- Two of this part, joined face to face on the wheel's mid-plane, make the front castor wheel of a robotic mower.
- Datum: the wheel's axis and mid-plane.
- Pin: 6 mm across, held in a fork. The wheel turns on it directly, at about 110 rpm, without grease.
- Fork: 38.7 mm between the legs at the pin; its crown is 36 mm above the axis.
- The finished wheel is to be 64 mm across, because the mower's level depends on it.
- It must swivel on the spot without digging into turf.
- Load: 150 N upward on the finished wheel.
- Mud, grit, wet grass and sun.
- 60,000 a year.

A solid wheel this wide would sink and take minutes to cool. Each half is therefore a hollow shell, injection moulded in PP, which is tough and can be welded to its twin. It must be a black grade stabilised against UV, as plain PP turns brittle in the sun. Both halves come from one mould.

The rim and side wall are about 3 mm thick. The tread is crowned and rounds off toward the side, so there is no sharp edge to cut the turf as the castor swivels.

The bore is 6.2 mm at the outer end and widens to 6.6 mm at the mid-plane for draft. The finished wheel thus bears on the pin near its two ends, where it resists tipping best. A small raised face round each bore brings the width to 38 mm, so only that ring can rub on the fork.

Three ribs brace the side wall. Their tips stand 2.5 mm past the joint and centre the other half; turned over, its ribs fall between these.

The halves are welded ultrasonically. Flat on flat, their rims would give a weak and uneven weld, so the rim's face has a pointed ridge along its middle, 0.6 mm high and 0.7 mm wide at its foot, reaching 29.5° to each side of every rib and absent between. Each ridge melts against a flat stretch of the other half, but only if the ribs of one lie midway between those of the other. The ribs alone don't set this: the halves could turn over 50° either way before a tip met a rib. Midway between its ribs, each half therefore also has a pair of small ribs inside the rim, 2 mm apart and standing 2 mm inward, which take the other half's tip, 1.6 mm thick, between them. That leaves about 0.4° of turn either way, so the ends of the ridges, 1° apart, can't ride on each other. The small ribs run on up to the side wall, so that the mould's core can draw off them.

A half whose tips lie beside the pairs still turns freely. It must be lifted and turned on until it locks, before it is welded.

The part in build123d (millimetres):

```python
"""Castor wheel."""

import math
from functools import cache
from build123d import *

DRAFT = 1.5
CASTOR_R = 32
CASTOR_W = 36


def tan(degrees):
    return math.tan(math.radians(degrees))


def outline(corners, inset=0.0, plane=Plane.XY):
    """A closed wire through corners (x, y, radius), drawn in by inset."""
    spots = [Vector(*c[:2]) for c in corners]
    hand = math.copysign(1, sum(a.cross(b).Z for a, b in zip(spots, spots[1:] + spots[:1])))
    runs = []
    for i, p in enumerate(spots):
        u, v = (p - spots[i - 1]).normalized(), (spots[(i + 1) % len(spots)] - p).normalized()
        m, n = (Vector(-w.Y, w.X) * hand for w in (u, v))
        p, turn = p + (m + n) * (inset / (1 + m.dot(n))), math.atan2(u.cross(v).Z, u.dot(v))
        radius = corners[i][2] if len(corners[i]) > 2 else 0
        if radius:
            radius = max(radius - inset * hand * math.copysign(1, turn), 0.3)
            back, sag = radius * abs(math.tan(turn / 2)), radius / math.cos(turn / 2) - radius
            runs.append([p - u * back, p + (v - u).normalized() * sag, p + v * back])
        else:
            runs.append([p])
    edges = []
    for run, after in zip(runs, runs[1:] + runs[:1]):
        if len(run) == 3:
            edges.append(Edge.make_three_point_arc(*map(plane.from_local_coords, run)))
        edges.append(Edge.make_line(plane.from_local_coords(run[-1]), plane.from_local_coords(after[0])))
    return Wire(edges)


def oblong(x, y, length, width, radius=0):
    return [(x + i * length / 2, y + j * width / 2, radius) for i, j in ((-1, -1), (1, -1), (1, 1), (-1, 1))]


def stack(corners, levels, plane=Plane.XY):
    """A ruled solid through the outline at levels (height, inset)."""
    return Solid.make_loft([outline(corners, inset, plane.offset(z)) for z, inset in levels], ruled=True)


def block(corners, z0, z1, inset=0.0, draft=DRAFT, plane=Plane.XY):
    """A drafted extrusion that narrows from z0 toward z1."""
    if not draft:
        return Solid.extrude(Face(outline(corners, inset, plane.offset(z0))), plane.z_dir * (z1 - z0))
    return stack(corners, [(z0, inset), (z1, inset + abs(z1 - z0) * tan(draft))], plane)


def across(corners, y0, y1, inset=0.0):
    """A side view (x, z), extruded along y."""
    return block(corners, -y0, -y1, inset, 0, Plane.XZ)


def turned(profile, at=(0, 0)):
    """A half section (radius, z, corner radius), revolved about an upright axis."""
    return Solid.revolve(Face(outline(profile, 0, Plane.XZ)), 360, Axis.Z).translate((*at[:2], 0))


@cache
def make_castor_wheel():
    """One half; two are welded rim to rim."""
    r, w = CASTOR_R, CASTOR_W / 2
    with BuildPart() as wheel:
        add(turned([(r, 0), (r - 0.3, 9, 24), (r - 5.4, w, 4), (8, w), (7, w + 1), (3.1, w + 1), (3.3, 0), (5.8, 0), (6, w - 3, 1), (r - 7.2, w - 3, 1.5), (r - 3.5, 8.3, 21), (r - 3, 0)]))
        rib = across([(5, w - 2), (r - 7, w - 2), (r - 2, 8), (r - 2, 0), (r - 3.15, 0), (r - 3.5, -2.5), (r - 7, -2.5), (r - 10, 8), (5, 8)], -2, 2) & block(oblong(r / 2, 0, r, 2), w, -3, draft=0.6)
        add([rib.rotate(Axis.Z, 30 + 120 * k) for k in range(3)])  # their tips centre the other half
        pair = [block(oblong(r - 3.8, y, 2.4, 1.2), 0.5, 12, draft=-0.6) for y in (-1.6, 1.6)]
        add([guide.rotate(Axis.Z, 90 + 120 * k) for guide in pair for k in range(3)])  # each pair takes a tip of the other half
        ridge = Solid.revolve(Face(outline([(r - 2.2, 0.6), (r - 1.5, -0.6), (r - 0.8, 0.6)], 0, Plane.XZ)), 59, Axis.Z)
        add([ridge.rotate(Axis.Z, 0.5 + 120 * k) for k in range(3)])  # they melt against the flat stretches of the other rim
    return wheel.part


result = make_castor_wheel()
```
